The rotor bearing on a mower head's left end stands out where it brushes fence posts and saplings, and its plastic cap would crack. It needs a guard, 60 a year.

Datum: the rotor's axis, on the end plate's outer face. Heights are measured outward from that face.
- The cap is 74 mm in diameter and 62 mm high. The bearing's flange is 117 mm square and 22 mm high.
- Under the flange lies a 6 mm plate whose points reach 100 mm to the front and to the rear.
- Two 11 mm holes are free in the end plate, 138 mm to the front and to the rear, 13 mm below the axis.
- A grease nipple points upward, with its tip 54 mm above the axis. A grease gun must reach it with the guard in place.
- Scrapes press on the guard with up to 400 N.

Stems and posts come along the machine, so a strap that bridges the cap from front to rear meets them first. Flanks at 57 degrees let them slide over instead of catching.

It is one strip of S235, 30 x 4 mm, laser-cut and folded four times. Its flat middle lies 65 mm out, 3 mm above the cap. The flanks start 108 mm from the axis, outside the points of the 6 mm plate. The feet take M10 bolts at 138 mm. The strip's upper edge is only 2 mm above the axis, so the nipple stays open to the gun.

With 400 N on the 132 mm flat, taken as simply supported, the stress is 13,200 / 80 = 165 MPa and the flat gives 0.6 mm, so it stays off the cap. A hard blow will bend it, and it is cheap to replace.

CAD program (CadQuery, mm):

```python
"""Bearing guard. x points to the rear and y out from the end plate; z points down from the strip's middle, which lies 13 mm below the rotor's axis."""

import math

import cadquery as cq

SIDES = (-1, 1)  # front, rear
STRAP = ((-155, 0), (-108, 0), (-66, 65), (66, 65), (108, 0), (155, 0))  # x, and out from the end plate
STRAP_W = 30
STRAP_BOLT_X = 138
GUARD_T = 4
METRIC = {3: (5.5, 2, 2.4, 0.5, 3.4), 4: (7, 2.8, 3.2, 0.7, 4.5), 5: (8, 3.5, 4.7, 0.8, 5.5), 6: (10, 4, 5.2, 1, 6.6), 8: (13, 5.3, 6.8, 1.25, 9),
          10: (16, 6.4, 8.4, 1.5, 11), 12: (18, 7.5, 10.8, 1.75, 13), 16: (24, 10, 14.8, 2, 17.5)}


def clear(thread):
    return METRIC[thread][4]


# The strap's outer face: each fold's corner shifts along x by the mitre of the sheet
(x0, y0), (x1, y1) = STRAP[1:3]
mitre = GUARD_T * math.tan(math.atan2(y1 - y0, x1 - x0) / 2)
ends = (STRAP[0], STRAP[-1])
far = [(x if (x, y) in ends else x + math.copysign(mitre, x), y + GUARD_T) for x, y in STRAP]


def folds(*heights):
    """Picks the fold edges that lie at these heights above the end plate."""
    return lambda e: abs(e.Center().x) < STRAP[-1][0] - 1 and any(abs(e.Center().y - h) < 0.01 for h in heights)


strap = (
    cq.Workplane("XY")
    .polyline([*STRAP, *far[::-1]])
    .close()
    .extrude(STRAP_W / 2, both=True)
)
# inside of the folds, then outside
strap = strap.edges("|Z").filter(folds(y0 + GUARD_T, y1)).fillet(GUARD_T + 1)
strap = strap.edges("|Z").filter(folds(y0, y1 + GUARD_T)).fillet(2 * GUARD_T + 1)

bolt_holes = (
    cq.Workplane("XZ")
    .pushPoints([(s * STRAP_BOLT_X, 0) for s in SIDES])
    .circle(clear(10) / 2)
    .extrude(-GUARD_T)
)

result = strap.cut(bolt_holes)
```
